- Closes the open side of a gear housing that is posted to customers in a carton, so expect knocks.
- Datum: output axis, x along the motor, y towards the motor's axis.
- Sits on three lands, 4.6 mm across, at (−27, −25.7), (27, −25.7) and (−4, 48.1) mm, with an M3 screw in each.
- Between the lands a foam seal, squeezed to 1.0 mm, pushes back all round the rim with up to 0.1 MPa.
- The rim's outer edge has a radius of 35 mm, and runs out round a tunnel to x = −22.9 and y = 46.4 mm, with a nose to x = −28.9 mm between y = 27 and 42 mm. The machined area ends at x = 33.3 mm above y = 4.9 mm, and at x = 24.7 mm above y = 23.3 mm. The rim fills the corner between these ends, as the housing is open there out to x = 30.5 and y = 18.5 mm; at (33.3, 23.3) the cutter leaves a radius of 5 mm.
- A shaft's end stands 3 mm inside the cover's plane. Outside there is 17 mm of room, save beyond y = 33 mm, where the motor's leads run along the cover to a clip under the head of the screw at (−4, 48.1).
- Dry indoor air.
- 50,000 a year.

A knock in the post should dent this piece at worst, not crack it, so I choose mild steel sheet over plastic. At this volume it is stamped: pierced and dished at one station, blanked at the next, then zinc plated for indoor air.

Sheet 1.2 mm thick is flat where it meets the seal. The middle would be the softest area, so it carries a dish 1.5 mm deep, 44 mm across its floor, with 45° sides. The dish bulges outwards, where there is room, and takes nothing from the shaft's 3 mm.

The outline follows the rim and stays 0.3 mm clear of where the machined area ends. Three ears reach the screws, whose holes are 3.4 mm. The ears leave about 2 mm of steel outside each hole, which is modest but enough for a screw that only clamps.

The part in build123d (millimetres):

```python
"""Gear cover."""

from functools import cache
from build123d import *

CENTRES = 34.5
CASE_R = 34.3
LIP = 0.7
TUNNEL_X = -22.2
TUNNEL_Y = CENTRES + 11.2
NOSE_X = -28.2
NOSE_WIDTH = 13.6
NECK_X = 25
EAR_ANGLES = (230, 310)
EAR_REACH = 39.7
EAR_WIDTH = 14
TUNNEL_EAR_Y = 51
COVER_HOLES = [(-27, -25.7), (27, -25.7), (-4, 48.1)]  # M3
FACED_NECK_X, FACED_NECK_Y, FACED_FLANGE_X, FACED_FLANGE_Y = 24.7, 23.3, 33.3, 4.9  # the faced rim ends short of neck and flange
RIM_CUTTER = 10
EAR_OVERHANG = 1  # the ears of cover and gasket stand so far out of the housing's
COVER_THICK = 1.2
DISH_D, DISH_DEPTH = 44, 1.5
M3_CLEAR = 3.4
CORNER = (Align.MIN, Align.MIN)


def turned(points):
    """A solid of revolution about z, from its half section (radius, z)."""
    with BuildPart() as part:
        with BuildSketch(Plane.XZ):
            Polygon(*points, align=None)
        revolve(axis=Axis.Z)
    return part.part


@cache
def case_outline():
    """Wheel case, worm tunnel and nose with their lip, seen along the output axis."""
    with BuildSketch() as outline:
        Circle(CASE_R + LIP)
        with Locations((TUNNEL_X - LIP, 0)):
            Rectangle(NECK_X + 2 - TUNNEL_X + LIP, TUNNEL_Y + LIP, align=CORNER)
        with Locations((NOSE_X - LIP, CENTRES)):
            Rectangle(10, NOSE_WIDTH + 2 * LIP, align=(Align.MIN, Align.CENTER))
        fillet([v for v in outline.vertices() if v.X < 0 and v.Y > CENTRES - NOSE_WIDTH / 2 - LIP - 0.01 and (v.X < NOSE_X or v.Y > TUNNEL_Y)], 2)
        with Locations((NOSE_X + 3, 20)):
            Rectangle(6, CENTRES - 20, align=CORNER)
    return outline.sketch


@cache
def ear_outlines():
    with BuildSketch() as ears:
        for angle in EAR_ANGLES:
            with Locations(Rot(0, 0, angle) * Pos(EAR_REACH, 0)):
                RectangleRounded(10, EAR_WIDTH, 1.5, align=(Align.MAX, Align.CENTER))
        with Locations((0, TUNNEL_EAR_Y)):
            RectangleRounded(EAR_WIDTH + 1, 10, 1.5, align=(Align.CENTER, Align.MAX))
    return ears.sketch


@cache
def faced_area():
    """What the cutter sweeps when it faces the housing's rim."""
    far = 60
    with BuildSketch() as area:
        Polygon((-far, -far), (far, -far), (far, FACED_FLANGE_Y), (FACED_FLANGE_X, FACED_FLANGE_Y), (FACED_FLANGE_X, FACED_NECK_Y),
                (FACED_NECK_X, FACED_NECK_Y), (FACED_NECK_X, far), (-far, far), align=None)
        fillet(area.vertices().sort_by_distance((FACED_FLANGE_X, FACED_NECK_Y, 0))[0], RIM_CUTTER / 2)
    return area.sketch


@cache
def cover_blank():
    with BuildSketch() as blank:
        add(case_outline())
        for ear in ear_outlines().faces():
            add(offset(ear, EAR_OVERHANG, mode=Mode.PRIVATE))
        with Locations((20, 0)):
            Rectangle(FACED_FLANGE_X - 20, FACED_NECK_Y, align=CORNER)
        add(offset(faced_area(), -0.3, kind=Kind.INTERSECTION, mode=Mode.PRIVATE), mode=Mode.INTERSECT)
    return blank.sketch


top, foot = DISH_D / 2, DISH_D / 2 + DISH_DEPTH
with BuildPart() as cover:
    with BuildSketch():
        add(cover_blank())
        with Locations(*COVER_HOLES):
            Circle(M3_CLEAR / 2, mode=Mode.SUBTRACT)
    extrude(amount=COVER_THICK)
    # a shallow dish stiffens it
    dish = turned([(0, 0), (0, -DISH_DEPTH), (top, -DISH_DEPTH), (foot, 0)])
    add(dish)
    with Locations((0, 0, COVER_THICK)):
        add(dish, mode=Mode.SUBTRACT)

result = cover.part
```
